This pin stops a child's elbow orthosis from bending past straight. If it fails or falls out, the elbow can be injured.

Positions run along the pin, from the inner face of the hinge's cheek, outward positive:

- Cheek: blind hole, reamed to 4.00 mm down to −3.0, then drilled 3.8 mm to −3.5.
- Washers with 4.2 mm holes at 0 to 0.5 and at the plate; the pin keeps both from turning.
- Moving tongue at 0.5 to 4.5: it strikes the pin from the side with 1,000 N.
- Outer plate at 5.12 to 7.02, with a 3.03 mm hole that the pin must locate closely.
- A cover lies over the plate, from 9.3.

The pin goes in from the plate's side before the plate is fitted, and must stay in with the cover off. It meets sweat. Yearly need: 300.

Two diameters let the pin bear at both ends and lock itself in. The body is 3.97 mm, a slip fit in the cheek. The spigot is 3 mm and fits the plate's hole. The step between them cannot pass the plate, so no press fit or thread is needed. It stands 0.2 mm short of the plate, so the plate still lies flat.

Each end takes about 500 N. In the spigot that is 500 / 7.07 = 71 MPa of shear. Its root sees 500 × 1.15 / 2.65 = 217 MPa in bending, and the body about 230. Tempered 420 stainless yields at 600.

The pin is turned and parted off in one chucking, so both diameters run true. It is 10.7 mm long and stands 0.5 mm out of the plate. The 0.3 mm end chamfers ease entry, and the inner one rests where the reamed hole ends.

The part in CadQuery (millimetres):

```python
"""Stop pin, along z. The cheek's inner face lies at z = 14.5, and outward is -z."""

import cadquery as cq

LINK_TOP = 15
NECK_STEP = 1  # the link's neck stands so far above its tongue
TONGUE_T = 4
WASHER_T = 0.5
END_PLAY = 0.12  # kept small, so that the tongue hardly tilts on its washers
PLATE_T = 1.9
LEAD_IN = 0.3
TONGUE_TOP = LINK_TOP - NECK_STEP
TONGUE_UNDER = TONGUE_TOP - TONGUE_T
CHEEK_UNDER = TONGUE_TOP + WASHER_T
FORK_UNDER = TONGUE_UNDER - WASHER_T - END_PLAY
PLATE_UNDER = FORK_UNDER - PLATE_T
PIN_D = 3
STOP_D, STOP_FIT = 4, 0.03  # the stop pin's body; its spigot is PIN_D across
SPIGOT_PLAY, SPIGOT_OUT = 0.2, 0.5  # between its step and the plate; past the plate
SEAT_DEEP = 3
REAM_STOCK = 0.2
PIN_TOP = CHEEK_UNDER + SEAT_DEEP + LEAD_IN - REAM_STOCK / 2  # a pin's chamfer rests where the reamed hole ends

step, end = FORK_UNDER + SPIGOT_PLAY, PLATE_UNDER - SPIGOT_OUT
pin = (
    cq.Workplane("XY", origin=(0, 0, end))
    .circle(PIN_D / 2)
    .extrude(step - end)
    .faces(">Z")
    .workplane()
    .circle((STOP_D - STOP_FIT) / 2)
    .extrude(PIN_TOP - step)
    .faces("<Z or >Z")
    .edges()
    .chamfer(LEAD_IN)
)

result = pin
```
